Behind the front of a pump's control box sits a board with two number displays and three keys. Design the panel that frames them and gives a clear cover film, 0.2 mm thick, a flat bed.

Sizes are from the centre of the box's front face, which is 94 x 35 mm and flat. An 80.4 x 30 mm pocket opens in its middle, and beside it two slots of 3 x 30 mm, centred at (-44, 0) and (44, 0).
- Displays: 22.5 x 10 mm, centred at (-18, 7) and (-18, -7).
- Keys: 9 mm round, at (2, 7), (16, 7) and (9, -7), moving 0.25 mm.
- Displays and keys all end 1 mm in front of the face.

The board can sit up to 0.3 mm off centre, and no key may rub. The switches under the keys take 1.6 N and are pressed through the film. The pocket should not be seen. Coolant mist and oily fingers reach the film and, as it ends flush with the panel, the panel's edge. We build 4,000 units a year.

The film must lie flat over panel, displays and keys, so the panel is 1 mm thick and ends level with them. Black polycarbonate sheet hides the pocket, and it is tough enough to be punched at this thickness without cracking. Coolant may craze its bare edge in time, but the edge carries no load, so that would only mar its looks. With a flat outline and only through-holes, a steel-rule die makes it in one stroke; a mould would gain nothing.

The panel covers the whole 94 x 35 mm face and is stuck to the land around the pocket and the slots, which is 1.5 mm wide at its narrowest.

Each opening is 0.5 mm larger than its display or key on every side: windows of 23.5 x 11 mm and holes of 10 mm. With the board 0.3 mm off centre, a key still has 0.2 mm. More play would cost strength, because the web between the two windows is already down to 3 mm, about the least that the die should cut. The corners have a 1 mm radius.

The film is stuck down round each 10 mm hole and must bend by 0.25 mm there. For 0.2 mm polyester, with a plate stiffness of 3.1 N mm, that takes 16π x 3.1 x 0.25 / 5² = 1.6 N. As it dips by more than its own thickness, it also stretches, which adds 0.44 x (0.25 / 0.2)² = 0.7 of that, or 1.1 N. With the switch's own 1.6 N, a finger must press with about 4 N, which is firm but usable.

CAD program (build123d, mm):

```python
"""Front panel."""

from build123d import *

PANEL_L = 94
PANEL_H = 35
PANEL_T = 1
PANEL_PLAY = 0.5
DISPLAY_L = 22.5
DISPLAY_H = 10
DISPLAYS = [(-18, 7), (-18, -7)]
KEYS = [(2, 7), (16, 7), (9, -7)]
KEY_D = 9

with BuildPart() as panel:
    with BuildSketch():
        RectangleRounded(PANEL_L, PANEL_H, 1)
        with Locations(*DISPLAYS):
            Rectangle(DISPLAY_L + 2 * PANEL_PLAY, DISPLAY_H + 2 * PANEL_PLAY, mode=Mode.SUBTRACT)
        with Locations(*KEYS):
            Circle(KEY_D / 2 + PANEL_PLAY, mode=Mode.SUBTRACT)
    extrude(amount=PANEL_T)

result = panel.part
```
